Design the sole of a furnace vessel's leg. Each leg is a welded box of 12 mm plate, open at the bottom, and four of them carry the vessel on a concrete floor.

- The box measures 295 mm across the vessel and 310 mm along it, over its outer faces. Datum: its inner face, at the middle of the 310.
- Load: up to 30 kN on one leg, with the door open.
- One M20 anchor bolt holds each leg. It is tightened by hand through an opening in the inner face, 140 wide and 100 high, centred 100 mm above the floor. Keep the bolt's centre at least 40 mm from any wall.
- The drilled anchor may be 2 mm out of place.
- Trucks pass close by: nothing may stand out more than 15 mm beyond the box.

Needed: 80 a year.

The sole closes the box, spreads 30 kN over the concrete and takes one anchor. A flat plate is enough, laser-cut from 20 mm S235 and welded to the leg.

Its outline is the box's own, 295 × 310 mm, so nothing stands out toward the trucks. Over that area 30 kN presses with only 0.33 MPa, far below what concrete bears.

The anchor hole lies on the middle line, 57.5 mm from the inner face. That leaves 45.5 mm between the bolt's centre and the 12 mm wall, enough for nut and spanner, yet it is close behind the hand opening. In the middle of the plate it would be 147.5 mm in and awkward to reach. The hole is 24 mm wide, which gives an M20 bolt 2 mm to every side.

The part in build123d (millimetres):

```python
"""Saddle foot. The origin is the middle of its underside; the box's inner face lies at x = -147.5."""

from functools import cache
from build123d import *

SADDLE_DEPTH = 310
SADDLE_X = 865
LEG_X = 570
FOOT_THICK = 20
SADDLE_ANCHOR, SADDLE_ANCHOR_X = 24, -90  # for M20 anchor bolts
HERE = (Pos(),)
CUT = Mode.SUBTRACT


def on(frames, places):
    return [frame * place for frame in frames for place in places]


def lifted(frames, z):
    return on(frames, [Pos(0, 0, z)])


def sketch(points):
    """A closed outline; a third number rounds that corner."""
    with BuildSketch() as outline:
        Polygon(*[p[:2] for p in points], align=None)
        for p in points:
            if len(p) > 2:
                fillet(outline.vertices().sort_by_distance((p[0], p[1], 0))[0], p[2])
    return outline.sketch


def prism(face, z0, z1, at=HERE, mode=Mode.ADD):
    for place in at:
        extrude(place * Pos(0, 0, z0) * face, z1 - z0, dir=place.z_axis.direction, mode=mode)


def plate(points, z0, z1, at=HERE, mode=Mode.ADD):
    prism(sketch(points), z0, z1, at, mode)


def boss(d, z0, z1, at=HERE, mode=Mode.ADD):
    with Locations(*lifted(at, (z0 + z1) / 2)):
        Cylinder(d / 2, z1 - z0, mode=mode)


def bore(d, z0, z1, at=HERE):
    boss(d, z0, z1, at, CUT)


def block(x0, x1, y0, y1, z0, z1, at=HERE, mode=Mode.ADD):
    with Locations(*on(at, [Pos(x0, y0, z0)])):
        Box(x1 - x0, y1 - y0, z1 - z0, align=Align.MIN, mode=mode)


def pad(x, y, z0, z1, at=HERE, mode=Mode.ADD, r=0):
    """A centred rectangle, with corner radius r."""
    if r:
        plate([(-x / 2, -y / 2, r), (x / 2, -y / 2, r), (x / 2, y / 2, r), (-x / 2, y / 2, r)], z0, z1, at, mode)
    else:
        block(-x / 2, x / 2, -y / 2, y / 2, z0, z1, at, mode)


@cache
def make_saddle_foot():
    with BuildPart() as part:
        pad(SADDLE_X - LEG_X, SADDLE_DEPTH, 0, FOOT_THICK)
        bore(SADDLE_ANCHOR, 0, FOOT_THICK, [Pos(SADDLE_ANCHOR_X, 0)])
    return part.part


result = make_saddle_foot()
```
